- Joins a leg of a standing outdoor figure to its base, or the hip beam to the leg, so that the figure can be taken apart for transport.
- Datum: the centre of the joint face, x across the figure, y along it.
- The mating plate is 20 mm thick, with six M16 threads at x = -80, 0 and 80, y = -85 and 85. The bolts are 35 mm long, with heads 35 mm across their flange.
- On the other face stands a 100 mm square tube, centred; at the hip a 100 mm square beam lies along x instead, over the centre.
- A 13 mm cable runs through the centre, and must be threaded with ease.
- Load: about 3 kN down and a bending moment of 2.5 kN m either way, from wind and weight.
- Outdoors, partly under wet gravel. 48 a year.

Bending decides the thickness. With 2.5 kN m about x, the plate bears under the tube's far face, 135 mm from the bolts that pull. Three bolts then pull with 2,500 / 0.135 = 18.5 kN together, 35 mm outside the tube's near face. On a section 220 wide and 15 thick (8,250 mm³) that is 79 MPa, a third of mild steel's yield. The 35 mm bolt then also fills the 20 mm thread exactly.

The plate is 220 mm square. The bolt rows at y = ±85 keep 25 mm to the edge, and their heads clear the tube or beam by 17.5 mm, so a socket fits. No bolt sits where the hip beam crosses.

A 40 mm hole in the middle passes the cable. The corners are rounded at 28 mm. The six holes are 17.5 mm, which forgives some welding distortion. All of it is one laser-cut outline, and the same piece serves soles and hips.

The model, in build123d:

```python
"""Flange."""

from build123d import *

CLEAR = {3: 3.4, 4: 4.5, 5: 5.5, 6: 6.6, 8: 9, 10: 11, 12: 13.5, 14: 15.5, 16: 17.5}
FLANGE = 220
FLANGE_T = 15
FLANGE_BOLTS = [(x, y) for x in (-80, 0, 80) for y in (-85, 85)]
CABLE_WAY = 40


def holes(d, *centres):
    with Locations(*centres):
        Circle(d / 2, mode=Mode.SUBTRACT)


with BuildPart() as plate:
    with BuildSketch():
        RectangleRounded(FLANGE, FLANGE, 28)
        holes(CABLE_WAY, (0, 0))
        holes(CLEAR[16], *FLANGE_BOLTS)
    extrude(amount=FLANGE_T)

result = plate.part
```
